Close the rear end of our larger joint drive, behind its driver board. Four drives per robot make 8,000 a year.

Measure from the housing's rear edge inward. The housing's bore is 71 mm and ends at 11 mm on the end shield's flat rim. Three M3 countersunk screws come in through the housing's wall at 5.5 mm, at 60, 180 and 300 degrees. The board is 50 mm across, with its rear face at 9.4 mm; keep at least 5.5 mm free behind it for parts and plug. The motor's phase leads come through a 4 mm hole in the shield, 28.5 mm from the axis.

Outside, the cover carries a stick-on cable tee, 26 x 14 mm, centred 23 mm from the axis. A flanged grommet for a 16 mm hole lets the leads through on the axis. No load to speak of, but dust and splashes, and the robot gets knocked.

Everything about this cover is round except three screws, so it is turned from 6061 bar, drilled and tapped from the side, and anodised.

It is a shallow cup, 70.96 mm across for a sliding fit, and 11 mm high, so that its ring seats on the shield's rim while its outer face is flush with the housing.

The ring is 5 mm thick. That gives the M3 screws ten turns of thread, and its inside, 61 mm across, just reaches the outer edge of the phase leads' hole. A thicker ring would cover part of it.

The floor is 3.2 mm thick and leaves 6.2 mm behind the board. Its outer face is plain, so the tee has a flat seat, and the 16 mm hole in the middle takes the grommet.

CAD program (build123d, mm):

```python
"""Large rear cover."""

import math
from collections import namedtuple
from build123d import *

LEAD = 0.4  # lead-in chamfers
SLIP = 0.04
Drive = namedtuple("Drive", "od stator gap bore rim coils rated peak sun speed")  # N m at the motor; degrees a second at the output
LARGE = Drive(od=78, stator=70, gap=51, bore=40, rim=2, coils=20, rated=0.75, peak=2.1, sun=12, speed=860)
COVER_FLOOR, COVER_H, COVER_RING = 3.2, 11, 5
RADIAL_Z, RADIAL_ANGLES = 5.5, (60, 180, 300)
OUTPUT_PILOT = 16
UP = (Align.CENTER, Align.CENTER, Align.MIN)
CUT = Mode.SUBTRACT


def pins(d, z0, z1, spots=((0, 0),), mode=Mode.ADD, on=Plane.XY):
    """Round pins, or with CUT holes, from z0 to z1."""
    with Locations(*[on * Pos(x, y, z0) for x, y in spots]):
        Cylinder(d / 2, z1 - z0, align=UP, mode=mode)


def radial(angle, radius, z):
    """The plane that touches a drum there."""
    return Plane(Rot(0, 0, angle) * Pos(radius, 0, z) * Rot(0, 90, 0))


def radial_holes(d, od, z, angles):
    """Through the wall of a drum."""
    for angle in angles:
        pins(d, -6, 1, mode=CUT, on=radial(angle, od / 2, z))


def broken(profile):
    """A turned profile of (diameter, z), with a chamfer at each corner that names one as its third size."""
    points = []
    for k, (d, z, *size) in enumerate(profile):
        for other in (profile[k - 1], profile[(k + 1) % len(profile)]) if size else ():
            run = math.hypot((other[0] - d) / 2, other[1] - z)
            points.append((d + (other[0] - d) * size[0] / run, z + (other[1] - z) * size[0] / run))
        points += [] if size else [(d, z)]
    return points


def turned(profile, mode=Mode.ADD):
    with BuildSketch(Plane.XZ) as half:
        Polygon(*[(d / 2, z) for d, z in broken(profile)], align=None)
    return revolve(half.sketch, Axis.Z, mode=mode)


def rear_cover_profile(size):
    outside = size.stator + 1 - SLIP
    inside = size.stator + 1 - 2 * COVER_RING
    return [(OUTPUT_PILOT, 0, LEAD), (outside, 0, LEAD), (outside, COVER_H, LEAD), (inside, COVER_H, LEAD), (inside, COVER_FLOOR), (OUTPUT_PILOT, COVER_FLOOR)]


size = LARGE

with BuildPart() as piece:
    turned(rear_cover_profile(size))
    radial_holes(3, size.stator + 1, RADIAL_Z, RADIAL_ANGLES)

result = piece.part
```
